A pool robot's filter canister keeps back sand from 0.15 mm, and this part fills the two windows in one of its side walls. The wall is plastic, 2.2 mm thick, and is formed round the part, which hangs meanwhile on two 1.6 mm pins, 30 mm apart and level. From the middle between them (forward, up), the lower window has corners at (−1, −70), (3, −32), (20.5, −3), (−23.5, −3) and (−19, −70), the upper one at (25.5, 3), (46, 18), (46, 78), (−29, 78) and (−24, 3). These are sizes of the cooled wall; in the mould it is 1.6% larger. When it clogs, up to 0.05 bar pulls on it. Left and right walls mirror each other. At two per robot, the need is 40,000 a year.

Sand from 0.15 mm asks for openings of about 0.1 mm. Woven polyester does that in 0.2 mm, and chlorinated water doesn't rot it. A steel rule die cuts it flat.

One cloth spans both windows, so there is one piece to hang per wall and not two. Its outline follows the windows and laps them by 5 mm all round, for the plastic to grip. In the mould the windows are still 1.6% larger, which leaves 5 − 78 × 0.016 = 3.75 mm at the top edge, the farthest from the pins.

Clogged, the largest window spans 75 mm. If the cloth sags by 5 mm, its edge carries 0.005 × 75² / (8 × 5) = 0.7 N per millimetre, little for polyester.

The two 1.6 mm holes fit the pins. They lie in the 6 mm bar between the windows, so plastic surrounds them, but the pins leave holes right through the wall, and a little sand can slip out there. Turned over, the same cloth fits the opposite wall.

The part in build123d (millimetres):

```python
"""Side mesh. x runs to the rear and y up; the middle between the pins lies at (-89, 108)."""

import math
from build123d import *

DRAFT = 1
CAN_Z0 = 26
CAN_Z1 = 221
CAN_WALL = 2.2
CAN_PLAN = [(126.5, -30), (126.5, -148, 8), (82, -163, 8)]  # half, at the top
CAN_REAR = ((-61, CAN_Z0), (-47, CAN_Z1))
CAN_SIDE = [(-120, CAN_Z0), (-200, CAN_Z0 + 20), (-200, CAN_Z1 + 19), (-45.6, CAN_Z1 + 19), (*CAN_REAR[0], 4)]
MESH_T = 0.2
MESH_LAP = 5
MESH_PIN_D = 1.6
CUT = Mode.SUBTRACT
UP = (0, 0, 1)


def slope(degrees):
    return math.tan(math.radians(degrees))


def rect(u0, u1, v0, v1, *radius):
    return [(u0, v0, *radius), (u1, v0, *radius), (u1, v1, *radius), (u0, v1, *radius)]


def outline(corners, grow=0):
    """A closed wire through corners (u, v) or (u, v, radius), moved outward by grow."""
    points = [Vector(*c[:2]) for c in corners]
    hand = math.copysign(1, sum(points[i - 1].cross(p).Z for i, p in enumerate(points)))
    bends = []
    for i, p in enumerate(points):
        a, b = (p - points[i - 1]).normalized(), (points[(i + 1) % len(points)] - p).normalized()
        turn = math.atan2(a.cross(b).Z, a.dot(b))
        p += Vector(a.Y + b.Y, -a.X - b.X) * (hand * grow / (1 + a.dot(b)))
        r = max(corners[i][2] + grow * math.copysign(1, turn * hand), 0.3) if len(corners[i]) > 2 else 0
        reach = r * math.tan(abs(turn) / 2)
        bends.append((p - a * reach, p + (b - a).normalized() * (r / math.cos(turn / 2) - r) if r else None, p + b * reach))
    edges = []
    for i, (start, middle, end) in enumerate(bends):
        edges.append(Edge.make_line(bends[i - 1][2], start))
        if middle is not None:
            edges.append(Edge.make_three_point_arc(start, middle, end))
    return Wire(edges)


def mesh_panels():
    """For each panel: the inner face of its wall, 1 if the normal points outward or -1 if inward (the left one), the outline of its windows, each window, and its two pins."""
    (y0, z0), (y1, z1) = CAN_REAR[0], CAN_SIDE[-2]
    out = Vector(0, z1 - z0, y0 - y1).normalized()
    rear = Plane(Vector(0, y0, z0) - out * CAN_WALL, (-1, 0, 0), out)
    inset = CAN_WALL + (CAN_Z1 + CAN_WALL) * slope(DRAFT)
    front = Plane((0, CAN_PLAN[2][1] + inset, 0), (1, 0, 0), (0, -1, -slope(DRAFT)))
    right = Plane((CAN_PLAN[0][0] - inset, 0, 0), (0, 1, 0), (1, 0, -slope(DRAFT)))
    left = Plane((inset - CAN_PLAN[0][0], 0, 0), (0, 1, 0), (1, 0, slope(DRAFT)))
    side = [(-88, 38), (-92, 76), (-112, 109), (-135, 126), (-135, 186), (-60, 186), (-70, 38)]
    side_windows = [[(-88, 38), (-92, 76), (-109.5, 105), (-65.5, 105), (-70, 38)], [(-114.5, 111), (-135, 126), (-135, 186), (-60, 186), (-65, 111)]]
    side_pins = [(-104, 108), (-74, 108)]
    return {"rear": (rear, 1, rect(-114, 114, 10, 184), [rect(u, u + 72, v, v + 84, 4) for u in (-114, -36, 42) for v in (10, 100)], [(-39, 97), (39, 97)]),
            "front": (front, 1, rect(-73, 73, 135, 212), [rect(u, u + 70, 135, 212, 4) for u in (-73, 3)], [(0, 148), (0, 199)]),
            "right": (right, 1, side, side_windows, side_pins), "left": (left, -1, side, side_windows, side_pins)}


name = "right"

plane, way, corners, windows, pins = mesh_panels()[name]
with BuildPart() as panel:
    with BuildSketch():
        make_face(outline(corners, MESH_LAP))
        with Locations(*pins):
            Circle(MESH_PIN_D / 2, mode=CUT)
    extrude(amount=MESH_T, dir=UP)

result = panel.part
```
